This pinion drives the output wheel of a 20 kg·cm servo, so it carries the highest tooth force in the gearbox. It turns freely on a fixed pin and is itself driven by a wheel mounted on it.

- Output wheel: phosphor bronze, 32 teeth, module 0.5, 20°, no profile shift, face 5.3 mm, on 11 mm centres.
- Ratio: 2.9:1.
- Driving wheel: 2.4 mm thick, 0.5 mm above the output wheel's face. Its hole will be cut to suit this pinion.
- Pin: 2.0 mm, hardened and ground.
- Thrust faces: 8.4 mm apart, with 0.2 mm of end play wanted.
- Torque: 0.75 N·m at stall, reversing; about 200 rpm unloaded.
- Grease for life.

A ratio of 2.9 to 32 teeth gives 11. Unshifted gears would sit at 0.5 × 43 / 2 = 10.75 mm, so the pinion takes a shift of +0.54 to fill the 11 mm centres. That also prevents undercut and leaves the softer bronze wheel with full teeth.

The force is 0.75 / 0.00281 = 267 N. I hob the teeth in 16MnCr5 and case-harden them. The root is 4.79 mm across, which leaves 1.38 mm of steel round the 2.03 mm bore.

Length is 5.3 + 0.5 + 2.4 = 8.2 mm, which gives the end play. Over the last 2.4 mm the teeth are turned from 7.0 down to 6.1 mm. These stubs key into the wheel's hole, and the step stops the wheel at the right height. A plain press fit would have to carry the torque by friction. Both ends of the bore have a 0.1 mm lead-in.

CAD program (CadQuery, mm):

```python
"""Third pinion, drawn upside down: the stubs for the driving wheel start at z = 0, and the teeth for the output wheel lie above them."""

import math
import cadquery as cq

TEETH, MODULE, SHIFT, TIP_D, THINNED = 11, 0.5, 0.54, 7.0, 0.01  # the pinion's shift spreads the centres, so the soft wheel keeps full teeth
PRESSURE_ANGLE = 20
CENTRE_PIN_D = 2.0
RUNNING_PLAY = 0.03
GEAR_GAP = 0.5
WHEEL_3_T = 2.4
WHEEL_4_T = 5.3
PINION_3_L = WHEEL_4_T + GEAR_GAP + WHEEL_3_T
STUB_3 = 6.1
BREAK = 0.1  # edge break on turned pieces


def polar(r, degrees):
    return r * math.cos(math.radians(degrees)), r * math.sin(math.radians(degrees))


def half_tooth(r):
    """Half the angle that an involute tooth covers at radius r."""
    pressure, pitch_d = math.radians(PRESSURE_ANGLE), MODULE * TEETH
    at_r = math.acos(min(pitch_d / 2 * math.cos(pressure) / r, 1))
    thickness = MODULE * (math.pi / 2 + 2 * SHIFT * math.tan(pressure)) - THINNED
    return math.degrees(thickness / pitch_d + math.tan(pressure) - pressure - math.tan(at_r) + at_r)


def gear_outline():
    """Spur teeth with round roots, the first on +X."""
    r_tip, r_root = TIP_D / 2, MODULE * (TEETH - 2.5 + 2 * SHIFT) / 2
    r_foot = r_root + MODULE / 4
    r_form = MODULE * TEETH / 2 * math.cos(math.radians(PRESSURE_ANGLE))
    r_mid = (r_form + r_tip) / 2
    foot, mid, tip = half_tooth(r_form), half_tooth(r_mid), half_tooth(r_tip)
    pitch = 360 / TEETH
    outline = cq.Workplane("XY").moveTo(*polar(r_foot, -foot))
    for k in range(TEETH):
        a = k * pitch
        outline = (
            outline.lineTo(*polar(r_form, a - foot))
            .threePointArc(polar(r_mid, a - mid), polar(r_tip, a - tip))
            .threePointArc(polar(r_tip, a), polar(r_tip, a + tip))
            .threePointArc(polar(r_mid, a + mid), polar(r_form, a + foot))
            .lineTo(*polar(r_foot, a + foot))
            .threePointArc(polar(r_root, a + pitch / 2), polar(r_foot, a + pitch - foot))
        )
    return outline.close()


def turned(*points):
    """A round piece from its half section (radius, z)."""
    return cq.Workplane("XZ").polyline(points).close().revolve(360, (0, 0), (0, 1))


def pin_bore(d, length):
    """A reamed bore with a lead-in at each end."""
    r = d / 2
    return turned((0, 0), (r + BREAK, 0), (r, BREAK), (r, length - BREAK), (r + BREAK, length), (0, length))


length = PINION_3_L
bore = CENTRE_PIN_D + RUNNING_PLAY
stub = STUB_3
stub_l = WHEEL_3_T

result = (
    gear_outline()
    .extrude(length)
    .cut(pin_bore(bore, length))
    .cut(turned((stub / 2 - BREAK, 0), (stub, 0), (stub, stub_l), (stub / 2, stub_l), (stub / 2, BREAK)))
)
```
